- Carries one phase or the neutral straight through a busway section: 1000 A continuous, 50 kA for 1 s in a fault.
- Length: 580 mm from tip to tip.
- The middle 300 mm is cast into insulating resin, which must bond to it. The resin stands 250 °C in a fault and takes up some of the heat.
- At each end, 140 mm stays bare until the site joint is made. A joint block clamps its broad faces there; the blade is 60 mm high, upright and without holes. The joint is then cast in resin of the same class, up to the section's own resin. The run is energised only after that, as the bare ends alone reach their proof stress at about 30 kA peak.
- Neighbouring bars of the same kind stand at 20.3 ± 0.2 mm between centres. At least 14 mm must remain between their faces.
- Starting temperature in a fault: about 95 °C.
- The contact faces must stay sound at fault temperature, and the tips must enter the block and a slotted mould easily.
- 8,000 a year.

Thickness is caught between two limits. The smallest pitch, 20.1 mm, less 14 mm of gap allows 6.1 mm. In the fault, a 5 mm copper bar would reach about 345 °C with no heat escaping. At 6 mm the section is 352 mm² and the same sum gives about 254 °C; heat taken up by the resin brings the estimate to 238 °C, which a test must confirm.

The bar is therefore 60 x 6 mm ETP copper, hard drawn because nothing is bent. Drawn stock can be had with fully rounded edges, which spare the resin from cracks and field peaks. It is sawn to 580 mm, and a 0.8 mm lead-in is milled round each tip to remove the burr and guide it into block and mould.

The blades are silver-plated, since tin would melt at 232 °C. The middle is masked, so that the resin bonds to roughened copper.

The part in OpenSCAD (millimetres):

```openscad
// Conductor bar. Phase or neutral bar, 352 mm2.

$fn = 96;

BODY_LENGTH = 300;
BAR_HEIGHT = 60;
BAR_THICKNESS = 6;
BARE_END = 140;  // plain contact blade for the maker's joint block, without holes
TIP_LEAD_IN = 0.8;  // all round: takes off the burr, and eases the tip into mould and joint block
BAR_LENGTH = BODY_LENGTH + 2 * BARE_END;
thickness = BAR_THICKNESS;

// EN 13601 flat bar, edge radius half the thickness
module bar() {
    hull()
        for (side = [-1, 1])
            translate([0, 0, side * (BAR_HEIGHT - thickness) / 2])
                rotate([0, 90, 0]) {
                    cylinder(h = BAR_LENGTH - 2 * TIP_LEAD_IN, r = thickness / 2, center = true);
                    cylinder(h = BAR_LENGTH, r = thickness / 2 - TIP_LEAD_IN, center = true);
                }
}

bar();
```
